Spatter must be kept out of the swing joint of a robot welding torch by a flexible cover that adds little force to the joint. Counting up from the cover's lower end, it grips a 35 mm cap that ends at 13 mm and has a groove 3 mm wide and 1 mm deep from 0 to 3; above, it grips a 39 mm ring and holder that begin at 26 mm, with a like groove from 34 to 37. Between them runs a 15.95 mm shaft, and in a crash the lower side tilts 8.5 degrees any way or rises 3.1 mm, then returns; 600 covers a year are needed, and a nut with a 43 mm top lies just under the lower end.

The cover has to fold in any direction and spring back, so it is moulded in CR rubber with a 1.5 mm wall.

At full tilt the 13 mm gap between cap and ring closes to about 8.5 mm on one side. A straight tube would have to buckle there. I give the hood a waist instead, 22 mm outside at mid-gap, so that it already has a fold to bend at. Inside, the waist is 19 mm, about 1.5 mm clear of the shaft all round. Bevels of 3 mm lead from the waist to the 38 mm lower and 42 mm upper skins.

Each end has a cuff 11 mm long, moulded 0.8 mm under the size of its seat so that it grips. A bead in each cuff drops into the groove and keeps the hood from creeping off as the joint works. The two inner cores part at the waist.

The part in CadQuery (millimetres):

```python
"""Hood. Keeps spatter out of the swing joint."""

from math import sqrt
import cadquery as cq

HOOD_Z = 169
HOOD_TOP = 210
HOLDER_END = 195
HOLDER_D = 39
BEAD_AT = 9.5
BEAD_W = 3
BEAD_H = 1
HOOD_UPPER, HOOD_LOWER, HOOD_BEVEL, HOOD_WALL = 42, 38, 3, 1.5
HOOD_GRIP, CUFF_L = 0.8, 11  # the cuffs are moulded so much under size
WAIST_D, WAIST_MOUTH, WAIST_W, WAIST_AT = 22, 25, 5, 19.5
CAP_D = 35


def hood_side(wall):
    """The hood's outline from bottom to top, so far inside its skin."""
    low, high, lean = WAIST_AT - WAIST_W / 2, WAIST_AT + WAIST_W / 2, wall * (sqrt(2) - 1)
    lower, upper, mouth = HOOD_LOWER / 2, HOOD_UPPER / 2, WAIST_MOUTH / 2 - lean
    return (
        cq.Workplane("XZ")
        .lineTo(lower - wall, 0)
        .lineTo(lower - wall, low - HOOD_BEVEL - lean)
        .lineTo(lower - HOOD_BEVEL - lean, low - wall)
        .lineTo(mouth, low - wall)
        .threePointArc((WAIST_D / 2 - wall, WAIST_AT), (mouth, high + wall))
        .lineTo(upper - HOOD_BEVEL - lean, high + wall)
        .lineTo(upper - wall, high + HOOD_BEVEL + lean)
        .lineTo(upper - wall, HOOD_TOP - HOOD_Z)
        .lineTo(0, HOOD_TOP - HOOD_Z)
        .close()
    )


def ring(z, outer, inner, height):
    return cq.Workplane("XY", origin=(0, 0, z)).circle(outer / 2).circle(inner / 2).extrude(height)


hood = hood_side(0).revolve(360, (0, 0, 0), (0, 1, 0))
hood = hood.cut(hood_side(HOOD_WALL).revolve(360, (0, 0, 0), (0, 1, 0)))
for d, cuff, bead in ((CAP_D, 0, 0), (HOLDER_D, HOOD_TOP - HOOD_Z - CUFF_L, HOLDER_END + BEAD_AT - BEAD_W / 2 - HOOD_Z)):
    hood = hood.union(ring(cuff, d + HOOD_WALL, d - HOOD_GRIP, CUFF_L))
    hood = hood.union(ring(bead, d + HOOD_WALL, d - 2 * BEAD_H, BEAD_W))

result = hood
```
